On a beach robot's lift, linear ball bushes run on 8 mm shafts. Each bush is 15 mm across and stands 5 mm out of the flat face of a plastic slider. Your part keeps the bush from creeping out and gives a TPU bellows something to be tied to.

Take the bush's axis and the slider's face as datum. The face is 20 mm across, with an ear 6 mm wide that has a pilot hole for a 2.2 mm screw 13 mm from the axis. The bellows' cuff has a 17.6 mm bore, is 5 mm long and is held by a cable tie; its folds are 21 mm across.

Each slider holds two such bushes in one bore, with a loose spacer tube between them and one of your parts at each end. Each bush drags on the shaft with about 5 N, either way, so one part at a time takes 10 N from both. Side loads go into the slider, not into this part. The shaft must pass without touching. Fine sand and salt surround the bellows. Bushes wear, so the part has to come off and go back on. We use 40 a year.

Forty small pieces a year, each a cup with an ear, fit into the corner of a powder print run, so I make them in PA12 without a tool.

The cap is a cup 18 mm across and 6.5 mm long. It slips over the bush's end with a 15.2 mm bore, 5 mm deep. A 1.5 mm lip closes it down to a 10 mm hole: the lip holds the bush, and the shaft passes with 1 mm all round.

The outside serves as the bellows' spigot. At 18 mm it stretches the cuff by 0.4 mm, and the 5 mm above the ear are just the cuff's length. The end is chamfered to lead the cuff on.

One ear, 6 mm wide and 1.5 mm thick, takes the screw. With both bushes' 10 N on the axis, 11 mm from the edge of the screw's head, it would see 110 N mm over 2.25 mm³, or 49 MPa, and PA12 breaks at about 48 MPa. But the bush's end stays square in its bore. As soon as the ear gives a little, the bush bears on the lip only at the side toward the screw, 7 mm from the axis. That leaves a lever of 4 mm and 40 N mm, or 18 MPa, which the ear bears. The fit on the bush is no help here: 5 mm long and with 0.2 mm of play, it lets the cap tip by about 2°.

The model, in build123d:

```python
"""Bush cap. Fits over the end of a lift bush, and is the spigot for a bellows' cuff."""

from build123d import *

CUT = Mode.SUBTRACT
STANDING, HANGING = (Align.CENTER, Align.CENTER, Align.MIN), (Align.CENTER, Align.CENTER, Align.MAX)
PLAY = 0.2  # round a printed piece
LEAD_IN = 0.5
CLEAR = {2.2: 2.6, 2.9: 3.3, 3: 3.4, 3.5: 4, 3.9: 4.3, 4: 4.5, 5: 5.5, 6: 6.6}
GUIDE_D = 8
LIFT_BUSH = (GUIDE_D, 15, 24)
BUSH_CAP, BUSH_CAP_HOLE, BUSH_CAP_EAR = (18, 1.5), 10, (13, 6)  # shuts a lift bush in: outside, thickness of lip and ear; to its screw, wide
CUFF = 5


def boss(places, d, length, mode=Mode.ADD):
    with Locations(*places):
        Cylinder(d / 2, length, align=STANDING, mode=mode)


def holes(seats, d, depth, below=0):
    with Locations(*[place * Pos(0, 0, -below) for place in seats]):
        Cylinder(d / 2, depth, align=HANGING, mode=CUT)


def rim(part, end):
    """The outer edges of a piece's lowest (0) or highest (-1) face."""
    return part.faces().filter_by(Plane.XY).sort_by(Axis.Z)[end].outer_wire().edges()


BUSH_CAP_SEAT, BUSH_CAP_L = Pos(BUSH_CAP_EAR[0], 0, BUSH_CAP[1]), CUFF + BUSH_CAP[1]

(outside, thickness), (reach, ear) = BUSH_CAP, BUSH_CAP_EAR
with BuildPart() as cap:
    Cylinder(outside / 2, BUSH_CAP_L, align=STANDING)
    chamfer(rim(cap, -1), LEAD_IN)
    with BuildSketch():
        SlotCenterPoint((reach / 2, 0), (reach, 0), ear)
    extrude(amount=thickness)
    boss([Pos()], LIFT_BUSH[1] + PLAY, BUSH_CAP_L - thickness, CUT)
    boss([Pos()], BUSH_CAP_HOLE, BUSH_CAP_L, CUT)
    holes([BUSH_CAP_SEAT], CLEAR[2.2], thickness)

result = cap.part
```
